A drone's 915 MHz control receiver needs a quarter-wave aerial at the tail, and a propeller turns above it.

- Seat: a level hole, 1.2 mm in diameter and 5.8 mm long, in a plastic bracket. The aerial is bonded there, and 2 to 3 mm must stand out at the inner end for soldering to a thin coax.
- The propeller's seat plane is 47.5 mm above the hole's axis. Blades may dip 10 mm below it. The aerial must not reach them, even if it turns in the hole before the adhesive sets.
- To stay out of the grass, the tip should be at least 10 mm higher than the hole.
- Air flow up to 50 m/s across it.

One for each aircraft, 400 a year.

A limp wire could be blown into the blades, so the aerial is 1 mm spring wire in 301 stainless, rolled to its bow, cut and chamfered at both ends.

A quarter wave at 915 MHz is 300,000 / 915 / 4 = 82 mm. The wire has a straight shank of 10 mm, an arc of 20° at 200 mm radius, which is 69.8 mm, and a straight tip of 2 mm: 81.8 mm in all. The shank fills the 5.8 mm seat and leaves 2.5 mm inside for the solder joint.

With the bow upward the tip stands 12.7 mm above the hole, about 34 mm under the propeller's seat and 24 mm under a dipping blade. Since the shank is level and the bow points straight up, any turn in the hole only lowers the tip.

At 50 m/s the air presses with 0.13 N and bends the free 73 mm by 0.7 mm.

CAD program (build123d, mm):

```python
"""Antenna whip. The control receiver's quarter wave for 915 MHz, in spring wire; from its inner end, along x. The bow bends toward +y, which is up on the aircraft."""

from build123d import *

AERIAL_D, AERIAL_SHANK, AERIAL_R, AERIAL_BOW, AERIAL_TIP = 1, 10, 200, 20, 2

with BuildPart() as whip:
    with BuildLine() as wire:
        shank = Line((0, 0), (AERIAL_SHANK, 0))
        bow = JernArc(shank @ 1, shank % 1, AERIAL_R, AERIAL_BOW)
        PolarLine(bow @ 1, AERIAL_TIP, AERIAL_BOW)
    with BuildSketch(Plane.YZ):
        Circle(AERIAL_D / 2)
    sweep(path=wire.wire())
    chamfer(whip.faces().filter_by(GeomType.PLANE).edges(), 0.2)

result = whip.part
```
